Design the room-side front of a window air conditioner. Datum: middle of the cabinet's lower front edge; x right, y outdoors, z up; mm.

- Closes a cabinet 424 wide and 305 high, 0.7 thick, corner radius 6.
- Clears the base pan inside the cabinet: front wall at y 1, z 9 to 38, over the full width.
- Screws to M4 threads at x -179 and 127.6, z 144, y 9.
- Holds a 378 x 167 x 2.8 filter centred at z 142, which must stay in with the grille off.
- Catches four grille hooks: inner faces at x ±184.6, z 94.8 and 194.4, barbs 0.9 inwards at y -14.9.
- Air outlet: x -188 to 68, z 237.5 to 288. Four vanes with 4 mm pivots at x -156, -92, -28 and 36, y -9. Two pierced strips, 10 wide and 2 thick, are glued on over the pivots' ends to keep them in. Those at -156 and -28 have 3.5 thick tabs, to be stopped at 30° under 30 N. No 12 mm probe may enter.
- Passes a control nose, 104.1 x 48.1, centred at x 134.3, z 261.8; a lever 15 x 3.5 at x 54.5, underside z 237, its front end drooping 4.5; and an 8 mm cord at the left edge, z 17 to 34, where the cabinet's front edge is notched 2 deep and wears a guard 0.8 thick.
- Indoor use; 200,000 a year.

So many openings in one face call for a moulding. HIPS is cheap, takes a clean white surface and is stiff enough at 2.5 mm walls. The face bows out of a 10 mm deep frame, which stiffens it, and a 6 mm lip locates it inside the cabinet.

The filter lies in a recess, 379.4 x 167.4 mm at its floor, with eight air windows. Four small nibs overlap its edges by 0.8 mm. The hooks' windows open towards the room as funnels, so the grille finds its place by itself.

Three slats and three posts divide the outlet. The gaps narrow to 11.4 mm at most, so the probe stops. Pegs under the lowest slat meet the tabs 16 mm ahead of the pivots. The 4.2 mm pivot seats are open to the rear, so vanes push in without bending; the glued strips then hold them.

Everything draws along y except a closed slot in the right edge, which takes one slide. At 4.5 mm it is too narrow for the 8 mm cord, and nothing else needs it: leave it out before the mould is made, and the slide goes too. The left notch is open to the rear, so the cord lays in. It is 7 mm deep, and the cabinet's notch adds 1.2 mm in front of its guard, which gives the cord 8.2 mm.

CAD program (FreeCAD, mm):

```python
"""Front panel."""

import math
import FreeCAD as App
import Part
from FreeCAD import Vector

WIDTH = 424
HEIGHT = 305
HALF = WIDTH / 2
WALL, DRAFT, RIB_DRAFT = 2.5, 1, 0.6  # mouldings
CLEAR = 4.6
SHEET = 0.7
CORNER_R = 6
PAN_H = 38
STEP_H = 9
CUSHION, FACE = (-34, 155, 800), (-42, 160, 600)  # apex, z, radius
FRAME_DEPTH, LIP = 10, 6
CUSHION_HALF, CUSHION_Z, CUSHION_R = 209.5, (2.5, 301.5), 25
FACE_HALF, FACE_Z, FACE_R, FACE_BEVEL = 201.5, (46, 298), 18, 3.5
SEAM_Z, SEAM = 233, 1.4
CORD_SLOT_Y, CORD_SLOT_Z = (-7, -2.5), (17, 34)
OUTLET_X, OUTLET_Z, OUTLET_WAIST, BAYS = (-188, 68), (237.5, 288), -17, 4
BAY = (OUTLET_X[1] - OUTLET_X[0]) / BAYS
SLAT_Z, SLAT_T = (248.5, 262, 275.5), 2.2
KEY_X = (81.5, 187)
KEY_Z = (237, 286.5)
SLOTS = 9
SLOT_TOP = 211
SLOT_PITCH = 16.6
SLOT_Z = [SLOT_TOP - k * SLOT_PITCH for k in range(SLOTS)]
TRAY_HALF, TRAY_Z, TRAY_Y = 190, (58, 226), -22  # filter recess
HOOK_X = 184.6
HOOK_W = 4
HOOK_Z = (SLOT_Z[1], SLOT_Z[-2])
FUNNEL_Y, FUNNEL_SLOPE = -15, 17  # lead the hooks in
FILTER_H = 167
FILTER_T = 2.5
MESH_T = 0.3
NIB_X = 47
NIB_W = 8
NIB_H = 0.8
VANE_X = [OUTLET_X[0] + (k + 0.5) * BAY for k in range(BAYS)]
VANE_Y = -9
VANE_SWING = 30
TAB_T = 3.5
TAB_H = 9
TAB_STOP_Y = -25
PIVOT_SEAT = 4.2
LEVER_X = 54.5
LEVER_W = 15
LEVER_Z = 237
LEVER_DROOP = 4.5
NOTCH_X, NOTCH_TOP = (37, 67.5), 241
EVAPORATOR_X, EVAPORATOR_PITCH, EVAPORATOR_FRONT = -170, 1.3, 9
FINS = 6
STACKS = 37


def pack_end(x, pitch):
    return x + STACKS * FINS * pitch


def beside(x, pitch, reach, heights):
    """x and z of screws that stand out from both ends of the pack."""
    return [(end, z) for end in (x - reach, pack_end(x, pitch) + reach) for z in heights]


FRONT_FIX = (9, [144])
FRONT_SCREWS = beside(EVAPORATOR_X, EVAPORATOR_PITCH, *FRONT_FIX)


def grown(span, by):
    return span[0] - by, span[1] + by


def about(middle, size):
    return middle - size / 2, middle + size / 2


def outline(xs, zs, y, r):
    """A rectangle with corners of radius r."""
    corners = [
        Vector(xs[0], y, zs[0]),
        Vector(xs[1], y, zs[0]),
        Vector(xs[1], y, zs[1]),
        Vector(xs[0], y, zs[1]),
    ]
    edges = []
    for k in range(4):
        start, corner, end = corners[k], corners[(k + 1) % 4], corners[(k + 2) % 4]
        along = (corner - start).normalize()
        onward = (end - corner).normalize()
        edges.append(Part.LineSegment(start + along * r, corner - along * r).toShape())
        if r:
            middle = corner + (onward - along) * (r * (1 - math.sqrt(0.5)))
            edges.append(Part.Arc(corner - along * r, middle, corner + onward * r).toShape())
    return Part.Wire(edges)


def block(xs, zs, ys, r=0, draft=DRAFT):
    """A block with corners of radius r, drawn at depth ys[0], that narrows by the draft towards ys[1]."""
    narrowing = abs(ys[1] - ys[0]) * math.tan(math.radians(draft))
    start = outline(xs, zs, ys[0], r)
    end = outline(grown(xs, -narrowing), grown(zs, -narrowing), ys[1], r - narrowing if r else 0)
    return Part.makeLoft([start, end], True)


def peg(at, d, ys):
    """A round peg at x, z, of diameter d at depth ys[0], that narrows by the draft towards ys[1]."""
    way = math.copysign(1, ys[1] - ys[0])
    depth = abs(ys[1] - ys[0])
    return Part.makeCone(
        d / 2,
        d / 2 - depth * math.tan(math.radians(RIB_DRAFT)),
        depth,
        Vector(at[0], ys[0], at[1]),
        Vector(0, way, 0),
    )


def behind(bow, depth=0):
    """All that lies more than depth behind a bowed face."""
    apex, z, radius = bow
    return Part.makeCylinder(
        radius - depth, 2 * (HALF + 60), Vector(-HALF - 60, apex + radius, z), Vector(1, 0, 0)
    )


def front_edges(body):
    """The edges around the foremost face."""
    return min(body.Faces, key=lambda face: face.CenterOfMass.y).Edges


def cushion(inset=0):
    """The bowed body that stands out of the frame."""
    body = block(
        grown((-CUSHION_HALF, CUSHION_HALF), -inset),
        grown(CUSHION_Z, -inset),
        (inset - FRAME_DEPTH + 0.5, -50),
        CUSHION_R - inset,
        2,
    ).common(behind(CUSHION, inset))
    if not inset:
        body = body.makeFillet(2, front_edges(body))
    return body


def raised_face(zs, inset=0):
    """The bevelled field on the cushion, between two heights: controls and outlet above the seam, grille below."""
    body = block(
        grown((-FACE_HALF, FACE_HALF), -inset), grown(FACE_Z, -inset), (-15, -50), FACE_R - inset
    ).common(behind(FACE, inset))
    body = body.makeChamfer(FACE_BEVEL - 0.6 * inset, front_edges(body))
    return body.common(block((-WIDTH, WIDTH), grown(zs, 0.3 - inset), (-14, -50)))


UPPER = (SEAM_Z + SEAM / 2, HEIGHT)


def lever_way():
    """The lever's slot, and the hollow behind its notch."""
    way = block(about(LEVER_X, LEVER_W + 2), (LEVER_Z - LEVER_DROOP - 1.2, NOTCH_TOP + 0.2), (0, -32), 0, RIB_DRAFT)
    return way.fuse(block(NOTCH_X, (OUTLET_Z[0] - 0.15, NOTCH_TOP + 0.2), (0, -28), 0, RIB_DRAFT))


def cord_notch():
    return block((-HALF - 1, 4 - HALF), CORD_SLOT_Z, (0, CORD_SLOT_Y[0]))


def funnels(grow, front):
    """The hooks' windows, which open out towards the room."""
    return [
        block(
            grown(about(s * (HOOK_X + 1.4), 3), grow),
            about(z, HOOK_W + 0.5 + 2 * grow),
            (FUNNEL_Y, front),
            0,
            -FUNNEL_SLOPE,
        )
        for s in (-1, 1)
        for z in HOOK_Z
    ]


NIB_Y = TRAY_Y - MESH_T - FILTER_T - 0.1
NIBS = [(x, sum(TRAY_Z) / 2 - s * FILTER_H / 2, s) for x in (-NIB_X, NIB_X) for s in (-1, 1)]  # at the filter's edge, and the way to its middle


def nib_windows():
    return [block(about(x, NIB_W + 0.4), about(z + s * 0.5, 1.7), (TRAY_Y + WALL, NIB_Y), 0, RIB_DRAFT) for x, z, s in NIBS]


frame_x, frame_z, rear = (-HALF, HALF), (0, HEIGHT), TRAY_Y + WALL
front = behind(FACE, 1.5)
stop = (VANE_Y - TAB_STOP_Y) * math.tan(math.radians(VANE_SWING)) + TAB_T / 2 / math.cos(math.radians(VANE_SWING))

outside = (
    block(frame_x, frame_z, (0, -FRAME_DEPTH), CORNER_R + SHEET)
    .fuse(cushion())
    .fuse(raised_face(UPPER))
)

inner_walls = (
    block(grown((-TRAY_HALF, TRAY_HALF), WALL), grown(TRAY_Z, WALL), (-40, rear), 5)
    .fuse(block(grown(OUTLET_X, WALL + 0.4), grown(OUTLET_Z, WALL + 0.4), (-45, 0), 6, RIB_DRAFT))
    .fuse(block(grown(KEY_X, 2), grown(KEY_Z, 2), (-45, -15), 4.5, RIB_DRAFT).cut(behind(FACE, 6)))
    .fuse(block(grown(frame_x, -1), about(STEP_H + 3, 1.7), (-25, 0), 0, RIB_DRAFT))  # ends 1.2 short of the base pan, so that little unfiltered air is drawn in under it
    .common(outside)
)

lattice = block(grown(NOTCH_X, 1.6), (OUTLET_Z[0] - 1, NOTCH_TOP + 1.6), (OUTLET_WAIST, -42), 0, RIB_DRAFT)
for z in SLAT_Z:
    lattice = lattice.fuse(block(grown(OUTLET_X, 1), about(z, SLAT_T), (OUTLET_WAIST, -42), 0, RIB_DRAFT))
for k in range(1, BAYS):
    lattice = lattice.fuse(
        block(about(OUTLET_X[0] + k * BAY, SLAT_T), grown(OUTLET_Z, 1), (OUTLET_WAIST, -42), 0, RIB_DRAFT)
    )
lattice = lattice.common(front)

panel = (
    outside
    .fuse(block(grown(frame_x, -SHEET - 0.4), (PAN_H + 2, HEIGHT - SHEET - 0.4), (0, LIP), CORNER_R))  # lip inside the cabinet
    .cut(block(grown(frame_x, 0.1 - WALL), grown(frame_z, 0.1 - WALL), (LIP, WALL - FRAME_DEPTH), CORNER_R - 1.5))
    .cut(cushion(WALL))
    .cut(raised_face(UPPER, WALL))
    .fuse(inner_walls)
)

# filter recess with its window, and the screw wells
panel = panel.cut(block((-TRAY_HALF, TRAY_HALF), TRAY_Z, (-40, TRAY_Y), 2.5))
for at in FRONT_SCREWS:
    panel = (
        panel.fuse(peg(at, 14, (rear, EVAPORATOR_FRONT)))
        .cut(peg(at, 9.6, (TRAY_Y, EVAPORATOR_FRONT - WALL)))
        .cut(Part.makeCylinder(CLEAR / 2, EVAPORATOR_FRONT - TRAY_Y, Vector(at[0], TRAY_Y, at[1]), Vector(0, 1, 0)))
    )
window_x = (EVAPORATOR_X + pack_end(EVAPORATOR_X, EVAPORATOR_PITCH)) / 2
window_z = sum(TRAY_Z) / 2
for i in range(4):
    for j in range(2):
        window = outline(about(window_x + (i - 1.5) * 74, 69), about(window_z + (j - 0.5) * 81, 76), rear, 2)
        panel = panel.cut(Part.Face(window).extrude(Vector(0, -WALL, 0)))
for funnel in funnels(1.8, rear):
    panel = panel.fuse(funnel)
for opening in [*funnels(0, TRAY_Y), *nib_windows()]:
    panel = panel.cut(opening)
for x, z, s in NIBS:  # keep the filter in while the grille is off
    points = [(NIB_Y, z - s), (NIB_Y, z + s * NIB_H), (NIB_Y - 0.5, z + s * NIB_H), (NIB_Y - 3, z - s)]
    profile = Part.makePolygon([Vector(x - NIB_W / 2, *point) for point in points + points[:1]])
    panel = panel.fuse(Part.Face(profile).extrude(Vector(NIB_W, 0, 0)))

# outlet
panel = (
    panel.cut(block(grown(OUTLET_X, 1.5), grown(OUTLET_Z, 1.5), (-45, -15), 6).cut(front))
    .cut(block(grown(OUTLET_X, 0.3), grown(OUTLET_Z, 0.3), (-45, OUTLET_WAIST), 4.3, RIB_DRAFT))
    .cut(block(grown(OUTLET_X, 0.2), grown(OUTLET_Z, 0.2), (0, OUTLET_WAIST), 4.2, RIB_DRAFT))
    .fuse(lattice)
    .cut(block(NOTCH_X, (SEAM_Z, NOTCH_TOP), (-45, -30)))
    .cut(lever_way())
)

# open seats for the vanes' pivots, and pegs under the lowest slat that stop the tabs
for x in VANE_X:
    z = OUTLET_Z[0] - 4
    left, right = Vector(x - PIVOT_SEAT / 2, VANE_Y, z), Vector(x + PIVOT_SEAT / 2, VANE_Y, z)
    rear_left, rear_right = Vector(x - 3, 0, z), Vector(x + 3, 0, z)
    seat = Part.Wire([
        Part.Arc(left, Vector(x, VANE_Y - PIVOT_SEAT / 2, z), right).toShape(),
        Part.LineSegment(right, rear_right).toShape(),
        Part.LineSegment(rear_right, rear_left).toShape(),
        Part.LineSegment(rear_left, left).toShape(),
    ])
    panel = panel.cut(Part.Face(seat).extrude(Vector(0, 0, OUTLET_Z[1] - OUTLET_Z[0] + 8)))
for x in VANE_X[::2]:
    for s in (-1, 1):
        panel = panel.fuse(
            block(
                about(x + s * (stop + 1.45), 3),
                (OUTLET_Z[0] + TAB_H - 2.5, SLAT_Z[0]),
                (OUTLET_WAIST, TAB_STOP_Y),
                0,
                RIB_DRAFT,
            )
        )

# keypad window, a closed slot on the right, and on the left the cord's notch, open to the rear
panel = (
    panel.cut(block(grown(KEY_X, 0.2), grown(KEY_Z, 0.2), (-45, -15), 3, RIB_DRAFT))
    .cut(block((HALF - 4, HALF + 1), CORD_SLOT_Z, CORD_SLOT_Y, 0, 0))
    .cut(cord_notch())
)

result = panel.removeSplitter()
Part.show(result)
```
